We need a seat for the end of a track roller's fixed axle, inside the side beam of a crawler chassis. Take the axle's axis and the wall's inner face as datum.

The axle is 25.05 mm thick and comes up from below with its roller already on it. Its end has a 1 mm chamfer and stops 0.5 mm short of the wall, where a shim goes in. An M12 screw through a 13 mm hole in the wall then holds it endwise; that screw must not carry the machine's weight. The wall's lower edge is 15 mm below the axis. The roller's end collar, 58 mm in diameter, begins 15.5 mm from the wall.

The wheel load pushes the axle upward: 1.5 kN at this end in normal travel, and 6 kN when one roller stands on a stone. Mud and water get in. Rollers are changed in the field. 4,000 a year.

A flat piece of 12 mm S355, cut by laser and welded to the wall, leaves 3.5 free of the 15.5 mm between wall and collar. 15 mm plate would leave 0.5, which is too little: hot-rolled plate of that thickness may come up to 1 mm over, and the saddle would then stand 0.5 mm in the collar's way and keep the roller out. Nothing needs machining, which suits 4,000 a year.

The slot is open at the bottom, so the roller goes in and out without spreading the beam. Its round end stops the axle exactly on its axis. The load goes into the plate there, and the screw, with 1 mm of play in its hole, only holds the axle in. Shim and chamfer take 1.5 mm of the seat's length, so at 6 kN it sees 6,000 / (25 × 10.5) = 23 MPa, which is little for S355.

The slot is 25.55 wide, 0.5 more than the axle, to allow for paint residue and dirt, and its mouth has 2 mm chamfers to lead the axle in. Above the axle 14.5 mm of plate remain, and 15 on either side. The lower edge is flush with the wall's.

The model, in build123d:

```python
"""Axle saddle. Welded inside a wall. The roller's axle comes in from below and bears in the slot's end, so its bolt carries no weight."""

from build123d import *

ROLLER_Z = 105
SEAT_PLAY = 0.5
BEAM_BOTTOM_Z = 90
SADDLE_L, SADDLE_H, SADDLE_T, SADDLE_LEAD_IN = 56, 42, 12, 2
AXLE_D = 25
PRESS = 0.05

bottom, slot = BEAM_BOTTOM_Z - ROLLER_Z, AXLE_D + PRESS + SEAT_PLAY
with BuildPart() as saddle:
    with BuildSketch() as outline:
        with Locations((0, bottom)):
            Rectangle(SADDLE_L, SADDLE_H, align=(Align.CENTER, Align.MIN))
            SlotOverall(AXLE_D + PRESS - 2 * bottom, slot, rotation=90, mode=Mode.SUBTRACT)
        chamfer([v for v in outline.vertices().group_by(Axis.Y)[0] if abs(v.X) < slot], SADDLE_LEAD_IN)
    extrude(amount=SADDLE_T)

result = saddle.part
```
